The loading opening of an assembly cell should be no wider than the part in use. This piece narrows it from the left and is set by hand.

Datum: the cell's centre plane (x, positive to the left), and the top (z) and front face (y, positive to the rear) of a fixed sheet cover.
- The cover's inner edge is at x 140. The shutter's edge must stand anywhere from x 103 to x 140, with a stop at each end.
- Two M5 thumb screws enter the cover's front face at x 185 and 225, z -32; shank 5 mm.
- A hand grip is fixed by an M5 stud at x 118, z -14 with the shutter fully in.
- In front of the cover, a rail's top lies at z -60.
- Behind, a step's foot begins at y 236.
- Hands and parts brush over it daily. 12 a year.

Hands and parts rub on this piece all day, so paint would wear through. I use 2 mm stainless 304, laser-cut and bent once.

The top plate lies on the cover from x 103 to 185 and back to y 233, 3 mm short of the step. Its front edge turns down into an apron that ends at z -56, 4 mm above the rail.

One slot takes both thumb screws, which keeps the shutter level without other guides. Its centres are 76.7 mm apart: 40 mm between the screws plus 37 mm of travel, less 0.3 mm. The slot is 5.3 mm wide, so its ends meet the 5 mm shanks exactly at the two end positions and serve as the stops. Around the slot the apron reaches out to x 237, since the slot runs past the top plate. A 5 mm hole near the inner edge takes the grip's stud.

Left sharp from the laser, the edges and corners would cut the hands that brush over them. So all edges except those of the stud's hole are broken by 0.5 mm, and the plate's two rear corners and the apron's two lower ones are rounded to 3 mm. In the slot this leaves 1 mm of the sheet's 2 mm to bear on the screws, enough for a piece that is pushed by hand. The stud is pressed in and holds by the metal at the hole's edge, so that hole gets no chamfer.

The part in build123d (millimetres):

```python
"""Left shutter, drawn fully in. Here x is positive to the right, so the piece lies at negative x; y and z are as in the brief."""

import math
from build123d import *

CUT = Mode.SUBTRACT
SHEET = 2
HALF = 15
LEDGE_Y = -640
COVER_FRONT = LEDGE_Y + HALF
SHUTTER_X, SHUTTER_REAR, SHUTTER_TRAVEL, SHUTTER_SCREWS, SHUTTER_DROP = (103, 185), -392, 37, (185, 225), 32
SHUTTER_GRIP_X, SHUTTER_GRIP_DROP = 118, 14
EDGE_BREAK, CORNER_R = 0.5, 3  # for the hands that brush over it


def field(x0, x1, y0, y1, r=0, mode=Mode.ADD):
    with Locations(((x0 + x1) / 2, (y0 + y1) / 2)):
        if r:
            RectangleRounded(abs(x1 - x0), abs(y1 - y0), r, mode=mode)
        else:
            Rectangle(abs(x1 - x0), abs(y1 - y0), mode=mode)


def holes(points, d):
    with Locations(*points):
        Circle(d / 2, mode=CUT)


def fold(face, middle, out, width, t, angle=90, length=0):
    """Bends the sheet on a plane at one edge, with an inside radius of one thickness, and gives the flange's plane (y outward)."""
    way = (face.x_dir * out[0] + face.y_dir * out[1]).normalized()
    edge = Plane(face.from_local_coords(middle), x_dir=way.cross(face.z_dir), z_dir=face.z_dir)
    centre = Pos(0, 0, 2 * t if angle > 0 else -t)
    with BuildSketch(Plane(edge.origin + edge.z_dir * t / 2, x_dir=edge.x_dir, z_dir=way)) as section:
        Rectangle(width, t)
    revolve(section.sketch, Axis((edge.location * centre).position, edge.x_dir * math.copysign(1, angle)), abs(angle))
    flange = Plane(edge.location * centre * Rot(angle, 0, 0) * centre.inverse())
    if length:
        with BuildSketch(flange) as flat:
            field(-width / 2, width / 2, 0, length)
        extrude(flat.sketch, t)
    return flange


def make_right_shutter():
    inner, outer = SHUTTER_X
    with BuildPart() as shutter:
        with BuildSketch():
            field(inner, outer, SHEET, SHUTTER_REAR - COVER_FRONT)
        extrude(amount=SHEET)
        fold(Plane.XY, ((inner + outer) / 2, SHEET), (0, -1), outer - inner, SHEET, -90)
        with BuildSketch(Plane.XZ):
            field(inner, outer, -56, -SHEET)
            field(inner, SHUTTER_SCREWS[1] + 12, -SHUTTER_DROP - 13, -SHUTTER_DROP + 13, 5)
            with Locations(((sum(SHUTTER_SCREWS) - SHUTTER_TRAVEL) / 2, -SHUTTER_DROP)):
                SlotCenterToCenter(SHUTTER_SCREWS[1] - SHUTTER_SCREWS[0] + SHUTTER_TRAVEL - 0.3, 5.3, mode=CUT)
            holes([(SHUTTER_GRIP_X, -SHUTTER_GRIP_DROP)], 5)
        extrude(amount=SHEET)
        rear = shutter.edges().filter_by(Axis.Z).group_by(Axis.Y)[-1]
        foot = shutter.edges().filter_by(Axis.Y).group_by(Axis.Z)[0]
        fillet([*rear, *foot], CORNER_R)
        # Left as they are, and known by their length: lines through the sheet's thickness, lines of the bend, rims of the stud's hole
        kept = (SHEET, outer - inner, round(5 * math.pi, 3))
        chamfer([edge for edge in shutter.edges() if round(edge.length, 3) not in kept], EDGE_BREAK)
    return shutter.part


right = make_right_shutter()

with BuildPart() as left:
    mirror(right, Plane.YZ)

result = left.part
```
